- **Job:** closes the top of a microscope illuminator and carries the viewing head's ring. Indoor use; 500 a year.
- **Datum:** port axis; x right, y to the rear; height 0 on the body's top face. The body is 100 mm wide and ends at y = 219.
- **Body:** M4 threads at (±32, 68) and (±32, 202.5); 3 mm pins standing 3 mm proud at (42, 68) and (-42, 206).
- **Front cover:** its roof lies at height 1.7 ahead of y = -30, with M3 threads at (±32, -39.5).
- **Head ring:** 63.94 mm spigot through the plate, rim at 7.5; flange against the underside, with M3 screws at (±25, ±25) reaching 4 mm in.
- **Ring's clamp screw:** M4 x 20, along x at height 4; it stands out of the ring to x = 41.8, and further when loosened; a 2 mm key must reach it from the right.
- **Stand bolts:** 8.5 mm heads at (±32, 189.5), tops at height 3, fitted from above.
- **Screw covers:** soft 10 mm plugs, 3.7 mm deep.
- **Load:** 30 N down on the ring. The body carries the plate only from about y = 21 back; a set screw in the ring at (0, -28) rests on the turret's spindle and takes part of the load.

The plate must place the head ring, hide its screws and stay flat under 30 N. I mill it from 6061-T6 and paint it, with the bore, pin holes, threads and underside masked: paint in the bore would use up the ring's 0.03 mm of room all round.

It is 7 mm thick. That takes M3 threads 5 mm deep from below without breaking the painted top, and leaves 3.3 mm under the 3.7 mm plug recesses over the body. Ahead of y = -30 the underside steps up by 1.8 mm, which clears the cover's roof by 0.1 mm and leaves 1.5 mm under the two recesses there.

A 64 mm bore takes the ring. Two reamed holes set the plate on its pins, so the screw holes can be loose. The front one is 3.02 mm wide and the rear one, at (-42, 206), 3.1 mm. The pins stand 161.6 mm apart, and two 3.02 mm holes would allow only 0.02 mm of error in that distance, where milling the body and the plate to ±0.02 mm each can take 0.04 mm: some plates would not go on. The wider rear hole allows 0.06 mm and lets the port stray by 0.04 mm at most. The stand bolts pass through 9 mm holes and can be fitted with the plate on.

A 6 mm groove runs from the bore to the right edge for the clamp screw and its key. It leaves only 1 mm of metal beneath, so the left side is the stiff path around the bore. The front is bowed, and a 2 mm radius softens the top edge except at the rear.

CAD program (CadQuery, mm):

```python
"""Top plate. z is the brief's height plus 77: the body's top face lies at z = 77."""

import math

import cadquery as cq

HALF_W = 50
SEAM_Z = 77
TOP_Z = 84
REAR_Y = 219
PLATE_Y, PLATE_STEP_Y, PLATE_STEP_Z, PLATE_EDGE = -52.5, -30, 78.8, 2
PLUG_X = 32
PLUG_D = 10
PLUG_H = 3.7
NOSE_SCREWS, PLATE_SCREWS, STAND_BOLTS = ([(s * PLUG_X, y) for y in ys for s in (-1, 1)] for ys in ([-39.5], [68, 202.5], [189.5]))
BOLT_PASS = 9
DOWEL = (3, 8)
PLATE_DOWELS = [(42, 68), (-42, 206)]
PLATE_DOWEL_Z = 72
RING_D = 64
CLAMP_Z = 81
GROOVE_D = 6
RING_SCREWS = [(x, y) for x in (-25, 25) for y in (-25, 25)]
BOW_R = 230
SLIP = 0.02
REAR_SLIP = 0.1  # the rear pin's hole also takes up the error in the pins' distance
CLEARANCE = {2: 2.4, 2.5: 2.9, 3: 3.4, 4: 4.5, 5: 5.5}
PLATE_DOWEL_H = PLATE_DOWEL_Z + DOWEL[1] - SEAM_Z


def reamed(body, places, d, depth):
    """Holes for pins that go in so deep: the reamer and the drill each go further."""
    return (
        body.pushPoints(places).circle(d / 2).cutBlind(depth + 1)
        .pushPoints(places).circle(round(d - 0.2, 1) / 2).cutBlind(depth + 2)
    )


top = cq.Workplane("XY", origin=(0, 0, TOP_Z))
seam = cq.Workplane("XY", origin=(0, 0, SEAM_Z))

# Plan with a bowed front and round front corners
corner_y = PLATE_Y + BOW_R - math.sqrt(BOW_R**2 - HALF_W**2)
part = (
    cq.Workplane("XY", origin=(0, 0, SEAM_Z))
    .moveTo(-HALF_W, REAR_Y)
    .lineTo(-HALF_W, corner_y)
    .threePointArc((0, PLATE_Y), (HALF_W, corner_y))
    .lineTo(HALF_W, REAR_Y)
    .close()
    .extrude(TOP_Z - SEAM_Z)
    .edges("|Z").edges("<Y").fillet(8)
    .faces(">Z").edges("not >Y").fillet(PLATE_EDGE)
)

step = (
    cq.Workplane("XY")
    .box(120, PLATE_STEP_Y + 70, PLATE_STEP_Z - SEAM_Z, centered=False)
    .translate((-60, -70, SEAM_Z))
)
part = part.cut(step)

part = (
    part.copyWorkplane(top)
    .pushPoints([(0, 0)]).hole(RING_D, 10)
    .pushPoints(NOSE_SCREWS).cboreHole(CLEARANCE[3], PLUG_D, PLUG_H, 10)
    .pushPoints(PLATE_SCREWS).cboreHole(CLEARANCE[4], PLUG_D, PLUG_H, 10)
    .pushPoints(STAND_BOLTS).cboreHole(BOLT_PASS, PLUG_D, PLUG_H, 10)
)

part = (
    part.copyWorkplane(seam)
    .pushPoints(RING_SCREWS).circle(3 / 2).cutBlind(5)
    .pushPoints(RING_SCREWS).circle(2.5 / 2).cutBlind(6)
)
part = reamed(part, PLATE_DOWELS[:1], DOWEL[0] + SLIP, PLATE_DOWEL_H)
part = reamed(part, PLATE_DOWELS[1:], DOWEL[0] + REAR_SLIP, PLATE_DOWEL_H)

part = (
    part.copyWorkplane(cq.Workplane("YZ"))
    .pushPoints([(0, CLAMP_Z + 5)])
    .slot2D(10 + GROOVE_D, GROOVE_D, 90)
    .cutBlind(HALF_W)
)

result = part
```
